A robot's encoders keep their position from a battery pack, which a technician changes through the side of a sheet-metal box. Design the piece that closes this opening and carries the pack, so that both come out together. The opening is 86 × 57 mm. Measured from its centre along the long way, the box has M4 nuts at ±50 mm and the pack has M3 threads at ±36 mm. The pack weighs 115 g, and its ears take 6 mm of screw. The box also holds 200 V leads, so the cover must be bonded to the box's earth through bare faces at the M4 screws. The box stands on a robot's fixed base in a dry workshop, and 1,500 are needed a year.

The load is only 115 g, so a flat piece of 2 mm DC01 is enough. It is laser cut and needs no bend.

At 112 × 65 mm it laps over the opening by 13 mm at the ends, where the M4 screws are, and by 4 mm along the sides. The corners have R5. Two 4.5 mm holes stand 100 mm apart for the box, and two 3.4 mm holes 72 mm apart for the pack. All four screws go in from outside: two take the cover off with its pack, and the other two change the pack at the bench. An M3 × 8 screw passes the 2 mm sheet and leaves the 6 mm that the pack's ears take. Tumbling takes off the cut edges' burrs before the powder coat. On the outside a 10 mm spot round each 4.5 mm hole is masked from the coat, so that the M4 screw's head bears on bare steel and earths the cover through the box's nut.

The part in build123d (millimetres):

```python
"""Battery cover."""

import math
from build123d import *

SHEET = 2
CLEAR = {3: 3.4, 4: 4.5, 5: 5.5, 6: 6.6, 8: 9.0}


def circle_of(count, d, start=0.0, x=0.0):
    """Points evenly spaced on a circle of diameter d about (x, 0)."""
    turns = [math.radians(start + 360 * k / count) for k in range(count)]
    return [(x + d / 2 * math.cos(a), d / 2 * math.sin(a)) for a in turns]


def slope(degrees):
    return math.tan(math.radians(degrees))


BATTERY_SCREWS = circle_of(2, 72)
COVER_SIZE = (112, 65, 5)
COVER_SCREWS = circle_of(2, 100)


def disc(d, z0, z1, at=((0, 0),), mode=Mode.ADD, plane=Plane.XY):
    with BuildSketch(plane.offset(z0)) as sketch:
        with Locations(*at):
            Circle(d / 2)
    extrude(sketch.sketch, z1 - z0, dir=plane.z_dir, mode=mode)


def bore(d, z0, z1, at=((0, 0),), plane=Plane.XY):
    disc(d, z0, z1, at, Mode.SUBTRACT, plane)


def pad(length, width, r, z0, z1, at=((0, 0),), mode=Mode.ADD, plane=Plane.XY, taper=0.0):
    """A rectangle with corners of radius r, from z0 to z1; with taper it narrows toward z1."""
    for spot in at:
        ends = []
        for z, less in ((z0, 0), (z1, abs(z1 - z0) * slope(taper))):
            with BuildSketch(plane.offset(z)) as sketch:
                with Locations(spot):
                    RectangleRounded(length - 2 * less, width - 2 * less, r - less) if r else Rectangle(length, width)
            ends.append(sketch.sketch)
        loft(ends, ruled=True, mode=mode) if taper else extrude(ends[0], z1 - z0, dir=plane.z_dir, mode=mode)


with BuildPart() as part:
    pad(*COVER_SIZE, 0, SHEET)
    bore(CLEAR[4], 0, SHEET, COVER_SCREWS)
    bore(CLEAR[3], 0, SHEET, BATTERY_SCREWS)

result = part.part
```
